The electrical cabinet behind a grinder is 668 mm wide and 150 mm deep, and this piece closes it below. With the middle of its lower front edge as datum, the cabinet's 2 mm walls are welded on from 2 mm up; at the open back each side wall turns inwards to 309 mm from the middle. The door's seal, 12 mm wide, presses on the back from 9 to 21 mm above the underside. An M16 gland for the mains cable sits 144 mm to the right and 40 mm in, and a small switch bracket is welded on 60 mm to the right, from 115 to 139 mm in. Abrasive dust must stay out; 200 a year.

The seal needs a continuous frame, so the floor has to turn up at the back and meet the lips of the side walls. One cut and one bend in 2 mm DC01 do that, and the same sheet welds cleanly to the 2 mm walls.

The lip rises to 24 mm and so covers the whole seal with 3 mm left above it. It spans 308.5 mm to each side, half a millimetre short of the side lips. The blank is notched 2 mm beyond each end of the lip, so that the bend does not tear the corners. Left open, each notch would be a hole of 2 x 3 mm into the cabinet in front of the side lip, and the half-millimetre slit beside it would let dust in below the seal. So both notches and both slits are welded shut over their whole length when the walls are welded on, with one bead of nearly 30 mm on each side, laid from outside. The beads are ground flush at the back, where the seal presses, before the powder coating.

The floor itself is the full 668 x 150 mm, with outer corners rounded to 4 mm. A 16.2 mm hole passes the gland, and the area round the switch bracket stays flat for welding. Powder coating follows the welding.

The part in CadQuery (millimetres):

```python
"""Cabinet floor."""

import cadquery as cq

SHEET = 2

CABINET_HALF = 334
CABINET_DEEP = 150
CABINET_LIP = 24
CABINET_GLAND = (144, 40)  # mains


def make_cabinet_end():
    plate = (
        cq.Workplane("XY")
        .box(2 * CABINET_HALF, CABINET_DEEP, SHEET, centered=(True, False, False))
        .edges("|Z")
        .fillet(2 * SHEET)
    )
    # relieves the bend; welded shut before coating, with the slits beside the lip
    notch = (
        cq.Workplane("XY", origin=(0, CABINET_DEEP - 5, 0))
        .box(2 * (CABINET_HALF - CABINET_LIP + 0.5), 5, SHEET, centered=(True, False, False))
    )

    # the door seals on this lip
    half = CABINET_HALF - CABINET_LIP - 1.5
    back = CABINET_DEEP - SHEET / 2
    inside = CABINET_DEEP - SHEET
    bend = 2 * SHEET  # outside radius
    lip = (
        cq.Workplane("YZ", origin=(-half, 0, 0))
        .moveTo(back - 10, 0)
        .lineTo(CABINET_DEEP - bend, 0)
        .tangentArcPoint((CABINET_DEEP, bend), relative=False)
        .lineTo(CABINET_DEEP, CABINET_LIP)
        .lineTo(inside, CABINET_LIP)
        .lineTo(inside, bend)
        .tangentArcPoint((CABINET_DEEP - bend, SHEET), relative=False)
        .lineTo(back - 10, SHEET)
        .close()
        .extrude(2 * half)
    )
    return plate.cut(notch).union(lip)


gland = cq.Workplane("XY").center(*CABINET_GLAND).circle(16.2 / 2).extrude(SHEET)

result = make_cabinet_end().cut(gland)
```
